Pallets are pushed against a steel rail on each side of a palletizing robot. This part joins one end of a rail to a cross beam.
- Rail: tube 40 wide, 60 high, 3 wall; its axis is 45 above the floor. Nothing may stand out past its pallet side.
- Beam: its face is flat from 10 to 90 above the floor. It has two M8 threads, 32 apart in height about the rail's axis and 64 inward from the rail's pallet side. The wall is 8 thick.
- A loose shim of 1 to 3 mm goes between part and beam.
- Load: a pallet pushes the rail sideways with 2 kN, and near one end that end takes almost all of it.
- The rail has to come off for replacement.
- 600 a year.

A flat plate of S235 is enough: it welds to the tube and bolts to the beam, and a laser cuts it complete with its holes. It is 6 mm thick.

The pallet side has to stay clear, so the plate's outer edge is flush with the rail and both bolts sit on the inner side. That makes it 84 wide. The bolts' axes are 24 mm from the tube's wall, so an M8 head and its key have room.

The height of 66 leaves a 3 mm ledge for the weld above and below the tube. It runs from 12 to 78 above the floor, on the flat of the beam's face.

The holes are 9 mm, which lets the rail be set sideways before it is tightened. The sideways 2 kN is carried by friction under the two M8 screws.

The part in build123d (millimetres):

```python
"""Rail end. The same outline, cut from thin sheet, serves as the shim that takes up what welding leaves between rail and beam.
The origin is the middle of the face toward the beam, 45 above the floor. y runs in height, the edge x = -42 is flush with the rail's pallet side, and the rail is welded to the face z = 6."""

from dataclasses import dataclass
from build123d import *

LEAD = 0.5
CLEAR = {3: 3.4, 4: 4.5, 5: 5.5, 6: 6.6, 8: 9, 10: 11, 12: 13.5, 16: 17.5}
RAIL_END_W, RAIL_END_H, RAIL_END_T, RAIL_BOLT_Y, RAIL_BOLT_Z = 84, 66, 6, 64, 16
Z = Vector(0, 0, 1)


def spot(origin, out=Z):
    """A place on a face; its z points out of the metal."""
    return Plane(origin, z_dir=out).location


def outline(points, plane=Plane.XY):
    with BuildSketch(plane) as sketch:
        with BuildLine():
            Polyline(*points, close=True)
        make_face()
    return sketch.sketch


def broken(points, size=LEAD):
    """A turned section, drawn anticlockwise, with a lead-in on each square outer corner."""
    result = []
    for before, corner, after in zip(points[-1:] + points, points, points[1:] + points[:1]):
        p, a, b = Vector(corner), Vector(corner) - Vector(before), Vector(after) - Vector(corner)
        square = a.normalized().cross(b.normalized()).Z > 0.99 and corner[0] > 0
        c = min(size, 0.45 * a.length, 0.45 * b.length)
        result += [(q.X, q.Y) for q in (p - a.normalized() * c, p + b.normalized() * c)] if square else [corner]
    return result


def turn(points, lead=LEAD, mode=Mode.ADD):
    """Revolves a section of (radius, z) about z."""
    revolve(outline(broken(points, lead) if lead else points, Plane.XZ), Axis.Z, mode=mode)


@dataclass
class Holes:
    """A pattern of like holes."""
    at: list
    d: float
    depth: float
    thread: float = 0  # tapped length; d is then the major diameter
    pitch: float = 0
    sink: float = 0  # 90 degree countersink
    counter: tuple = ()  # counterbore: diameter, depth
    reamed: bool = False
    through: bool = True

    core = property(lambda h: round((h.d - h.pitch) * 20) / 20)


def clear(at, m, depth, **more):
    return Holes(at, CLEAR[m], depth, **more)


def hole_form(h):
    r, above = h.d / 2, 2 if h.sink else 0.5
    mouth = [(r, above)]
    if h.sink:
        mouth = [(h.sink / 2 + above, above), (r, r - h.sink / 2)]
    if h.counter:
        mouth = [(h.counter[0] / 2, above), (h.counter[0] / 2, -h.counter[1]), (r, -h.counter[1])]
    end = [(r, -h.depth - 0.5), (0, -h.depth - 0.5)]
    if not h.through:
        c = h.core / 2
        end = [(r, -h.thread), (c, -h.thread)] * bool(h.thread) + [(c, -h.depth), (0, -h.depth - 0.6 * c)]
    with BuildPart() as form:
        turn([(0, above), *mouth, *end], 0)
    return form.part


def drill(*patterns):
    for h in patterns:
        form = hole_form(h)
        with Locations(*h.at):
            add(form, mode=Mode.SUBTRACT)


def rail_end_holes():
    return clear([spot((RAIL_BOLT_Y - RAIL_END_W / 2, side * RAIL_BOLT_Z, RAIL_END_T)) for side in (-1, 1)], 8, RAIL_END_T)


t = RAIL_END_T
w = RAIL_END_W
h = RAIL_END_H
t = t
r = 4
holes = [rail_end_holes()]

with BuildPart() as plate:
    with BuildSketch():
        RectangleRounded(w, h, r)
    extrude(amount=t)
    drill(*holes)

result = plate.part
```
